A hydraulic pipe jaw swings on a fixed steel pin under water. It needs a replaceable bearing at each end of its hub.

- Pin: 75.85 mm diameter over its plating.
- Hub: a seat of 88 mm diameter, 77 mm deep, open at the hub's end. Grease enters the hub between the two bearings.
- A steel shim of 110 mm outside diameter lies against the bearing's outer end and takes the jaw's side load. There is 8 mm between hub and cheek, of which the shim takes about 3 mm; leave 0.5 mm free.
- Swing: about 80 degrees, at 6 degrees a second.
- Radial load: about 530 kN at standstill, if one jaw is stopped at full pressure.
- Thirty-two a year.

Slow swinging under high load, with grease and seawater, suits phosphor bronze on a plated pin. The bush is turned from bar, flange included.

It is 75 mm long inside the hub, 2 mm short of the seat's floor. The stalled load then presses 530,000 / (76 × 75) = 93 MPa, with nothing sliding.

The flange, 110 mm across and 4.5 mm thick, matches the shim and takes side load, so the hub never rubs. With a 3 mm shim it leaves the 0.5 mm asked for.

The outside is 88.09 mm, a 0.09 mm press fit, with a tapered lead to start it straight. Pressing closes the bore by about as much, so it is turned to 76.15 mm and ends near 76.06 mm. That leaves about 0.21 mm of play for grease.

The model, in CadQuery:

```python
"""Pivot bush."""

import cadquery as cq

PIVOT_D = 76
HUB_SEAT = 88
PIVOT_BUSH_FLANGE, PIVOT_BUSH_LENGTH = (110, 4.5), 75
BUSH_GRIP = 0.09


def flanged_bush(bore, seat, length, flange, play=0):
    """The flange lies below z = 0. The bore is turned larger by as much as it closes when the bush is pressed in."""
    r, inner = (seat + BUSH_GRIP) / 2, (bore + BUSH_GRIP + play) / 2
    mouth = -flange[1]
    return [(flange[0] / 2 - 0.5, -flange[1]), (flange[0] / 2, 0.5 - flange[1]), (flange[0] / 2, 0), (r, 0), (r, length - 1.5), (r - 0.6, length),
            (inner + 0.8, length), (inner, length - 0.8), (inner, mouth + 0.8), (inner + 0.8, mouth)]


PIVOT_BUSH = flanged_bush(PIVOT_D, HUB_SEAT, PIVOT_BUSH_LENGTH, PIVOT_BUSH_FLANGE, 0.06)

result = cq.Workplane("XZ").polyline(PIVOT_BUSH).close().revolve(360, (0, 0), (0, 1))
```
